Design the carriage that takes a wafer lift along a slide, 123 mm either way, driven by a finger knob. Datum: the top of the slide's bed, x along the travel, y across.

Two 8 mm rods lie at y = ±23.5, 12.5 mm up. The carriage runs on them on four dry plastic bushes, 10 mm outside and 12 mm long, because no oil may reach the wafer. The 8 mm lead screw lies midway between the rods. Its round brass nut is 14 mm across and 20 mm long, and is bonded in. There are 296 mm between the end blocks.

The lift stands on a spacer whose underside is 25 mm up, held by M4 screws at x = ±17, y = ±13, which reach 8.5 mm below it. The bed is 70 mm wide, with a millimetre scale on its upper edge at the −y side; we want to read tenths.

The load is 2.5 kg, and 30 N on the platen's rim, 103 mm from the middle. 200 a year.

Between the end blocks, 296 mm less 2 x 123 mm of travel leaves 50 mm for the carriage. That puts the bushes' middles 38 mm apart. A push on the rim, in line with the travel, then gives 30 x 103 / 38 = 81 N at one end; with half the weight and push it is about 110 N on two bushes, or 0.6 MPa on 8 x 12 mm each.

The block is 70 mm wide and runs from 1.5 mm above the bed to the spacer at 25 mm. One bore passes right through for each rod, so both of its bushes lie in line. The nut has a seat 14 mm across and 20 mm deep at one end, and a 9 mm hole clears the screw beyond it.

The four M4 threads go down between nut and bushes, with at least 3.5 mm of wall on either side. They are 12 mm deep.

Aluminium 6061-T6 is milled, reamed and anodised. A vernier of ten parts over 9 mm, on the lower edge beside the scale, reads 0.1 mm.

The part in CadQuery (millimetres):

```python
"""Stage carriage."""

import cadquery as cq

WIDTH = 70
AXIS = 12.5
CARRIAGE_L = 50
GAP = 1.5
TOP = 25
ROD_Y = 23.5
BUSH_D = 10
SCREW = 8
NUT_D, NUT_L = 14, 20
LOAD = (17, 13)
LOAD_M = 4
LOAD_DEPTH = 12
THREAD_ROOM = 1
LEAD_IN = 0.3
TICK_W = 0.3
TICK_DEPTH = 0.15
VERNIER_L, VERNIER_TICKS, VERNIER_TICK_L = 9, 11, (2.5, 1.5, 1.5, 1.5, 1.5)  # reads 0.1 mm
PITCH = {2: 0.4, 2.5: 0.45, 3: 0.5, 4: 0.7, 5: 0.8, 6: 1, 8: 1.25}
REAM_STOCK = 0.2
REAM_RUN_OUT = 0.6

half = CARRIAGE_L / 2
end = (-half, 0, AXIS)

# z = 0 is the bed's top.
carriage = (
    cq.Workplane("XY", origin=(0, 0, GAP))
    .box(CARRIAGE_L, WIDTH, TOP - GAP, centered=(True, True, False))
)

# H7 holes with a lead-in.
carriage = (
    carriage.faces("<X").workplane(origin=end)
    .pushPoints([(-ROD_Y, 0), (ROD_Y, 0)])
    .hole(BUSH_D)
    .faces("<X or >X").edges("%CIRCLE")
    .chamfer(LEAD_IN)
)

# Blind seat of the nut; the pilot goes a little deeper.
carriage = (
    carriage.faces("<X").workplane(origin=end)
    .cboreHole(SCREW + THREAD_ROOM, NUT_D - REAM_STOCK, NUT_L + REAM_RUN_OUT)
    .faces("<X").workplane(origin=end)
    .hole(NUT_D, NUT_L)
    .faces("<X").edges(cq.selectors.NearestToPointSelector(end))
    .chamfer(LEAD_IN)
)

# Blind threads; the core hole goes two pitches deeper.
for d, depth in (
    (LOAD_M, LOAD_DEPTH),
    (LOAD_M - PITCH[LOAD_M], LOAD_DEPTH + 2 * PITCH[LOAD_M]),
):
    carriage = (
        carriage.faces(">Z").workplane(origin=(0, 0, TOP))
        .rarray(2 * LOAD[0], 2 * LOAD[1], 2, 2)
        .hole(d, depth)
    )

# A row of ticks from an edge; their lengths repeat.
pitch = VERNIER_L / (VERNIER_TICKS - 1)
for length in sorted(set(VERNIER_TICK_L)):
    ticks = (
        cq.Workplane("XZ", origin=(0, -WIDTH / 2, GAP))
        .pushPoints([
            (VERNIER_L / 2 - k * pitch, 0)
            for k in range(VERNIER_TICKS)
            if VERNIER_TICK_L[k % len(VERNIER_TICK_L)] == length
        ])
        .rect(TICK_W, 2 * length)
        .extrude(TICK_DEPTH, both=True)
    )
    carriage = carriage.cut(ticks)

result = carriage
```
